- Two of these clamp the foot of a drone's leg to a skid; four such joints make 2,400 pieces a year.
- Skid: tube 20 mm across, its axis 18 mm above the ground, with a 3.4 mm hole through both walls at the joint.
- Leg: tube 18 mm across, square to the skid. It ends 11.5 mm from the skid's axis and has a 3.4 mm cross hole 21 mm from that axis.
- Both tubes' axes lie in the plane between the two pieces.
- The skid must neither turn nor slide, and must come off with hand tools although its ends carry fixed bumpers.
- A hard landing puts 147 N through each joint. Grass, dust, 0 to 40 °C.

A closed sleeve couldn't pass the bumpers, so the joint is split along both tubes. The half is drawn so that turning it over about the leg's axis gives its partner. One mould then makes all 2,400.

That rule places the screws. Beside the leg, one ear has a 3.4 mm clearance hole and the other a 2.3 mm pilot for a tapping screw, so each meets its opposite. A boss 21 mm from the skid's axis takes an M3 bolt through the leg's cross hole, which keeps the leg from pulling out.

Glass-filled nylon is stiff enough to clamp, and the 2.5 mm walls suit moulding. The sleeves run 50 mm along the skid and 48 mm up the leg from the skid's axis. The parting faces stay 0.4 mm apart, so the screws squeeze the tubes and not the faces. A peg 1.5 mm long enters the skid's hole and stops it turning or sliding. Outer faces have 2° of draft.

CAD program (FreeCAD, mm):

```python
"""Skid tee."""

import math

import FreeCAD as App
import Part
from FreeCAD import Vector

CLEAR_M3 = 3.4
TAPPING_PILOT = 2.3
DRAFT = 2
EAR_D = 8
LEG_D = 18
SKID_D = 20
TEE_WALL, TEE_L, TEE_BRANCH, TEE_GAP = 2.5, 50, 48, 0.4
TEE_EAR_X, TEE_EAR_OUT, TEE_EAR_H, TEE_BOLT_X, TEE_SEAT = 37, 6, 6.5, 21, 12

ORIGIN = Vector(0, 0, 0)
X = Vector(1, 0, 0)
Z = Vector(0, 0, 1)


def outline(points):
    """A polygon through the points."""
    points = [Vector(*p) for p in points]
    return Part.Face(Part.makePolygon(points + points[:1]))


def inset(height):
    """How far a drafted wall leans in over that height."""
    return height * math.tan(math.radians(DRAFT))


def tee_bolts(branch):
    return [(-TEE_EAR_X, -branch / 2 - TEE_EAR_OUT), (-TEE_EAR_X, branch / 2 + TEE_EAR_OUT), (-TEE_BOLT_X, 0)]


def half_round(d, start, end, angle):
    """A half cylinder on z = 0 whose axis lies at that angle from x."""
    section = outline([(start, 0, 0), (end, 0, 0), (end, d / 2, 0), (start, d / 2, 0)])
    return section.revolve(ORIGIN, X, 180).rotated(ORIGIN, Z, angle)


def tee_room(main, branch, angle):
    return half_round(main, -TEE_L, TEE_L, angle).fuse(half_round(branch, -TEE_BRANCH - 5, 0, 0))


def tee_ears(branch):
    """A drafted slot across the branch, with an ear at each end."""
    r = (EAR_D + 0.5) / 2
    top = r - inset(TEE_EAR_H)
    y = branch / 2 + TEE_EAR_OUT
    middle = outline([
        (-TEE_EAR_X - r, -y, 0),
        (-TEE_EAR_X + r, -y, 0),
        (-TEE_EAR_X + top, -y, TEE_EAR_H),
        (-TEE_EAR_X - top, -y, TEE_EAR_H),
    ]).extrude(Vector(0, 2 * y, 0))
    ear = Part.makeCone(r, top, TEE_EAR_H, Vector(-TEE_EAR_X, y, 0), Z, 180)
    other = ear.rotated(Vector(-TEE_EAR_X, 0, 0), Z, 180)
    return middle.multiFuse([ear, other]).removeSplitter()


def tee_half(main, branch, angle):
    """Half of a clamp that holds a branch tube (along -x) to a main tube (at that angle from x), lying on its parting."""
    sleeves = []
    for d, start, end, way in ((main, -TEE_L / 2, TEE_L / 2, angle), (branch, -TEE_BRANCH, 0, 0)):
        sleeve = half_round(d + 2 * TEE_WALL, start, end, way)
        drafted = outline([
            (start, -d, 0),
            (end, -d, 0),
            (end - inset(d), -d, d),
            (start + inset(d), -d, d),
        ]).extrude(Vector(0, 2 * d, 0))
        sleeves.append(sleeve.common(drafted.rotated(ORIGIN, Z, way)))

    seat_r = (EAR_D + 0.5) / 2
    seat = Part.makeCone(seat_r, seat_r - inset(TEE_SEAT), TEE_SEAT, Vector(-TEE_BOLT_X, 0, 0))
    tee = sleeves[0].multiFuse([sleeves[1], tee_ears(branch), seat]).removeSplitter()
    tee = tee.cut(tee_room(main, branch, angle))
    for (x, y), d in zip(tee_bolts(branch), (CLEAR_M3, TAPPING_PILOT, CLEAR_M3)):  # one ear passes a screw, the other takes one
        tee = tee.cut(Part.makeCylinder(d / 2, main, Vector(x, y, 0)))
    gap = Part.makeBox(2 * TEE_L, 2 * TEE_L, TEE_GAP, Vector(-TEE_L, -TEE_L, -TEE_GAP / 2))
    return tee.cut(gap).removeSplitter()


SKID_TEE = (SKID_D, LEG_D, 90)

tee = tee_half(*SKID_TEE)
peg = Part.makeCone(1.4, 1.6, 2, Vector(0, 0, SKID_D / 2 - 1.5))  # a peg locates the skid

result = tee.fuse(peg).removeSplitter()
Part.show(result)
```
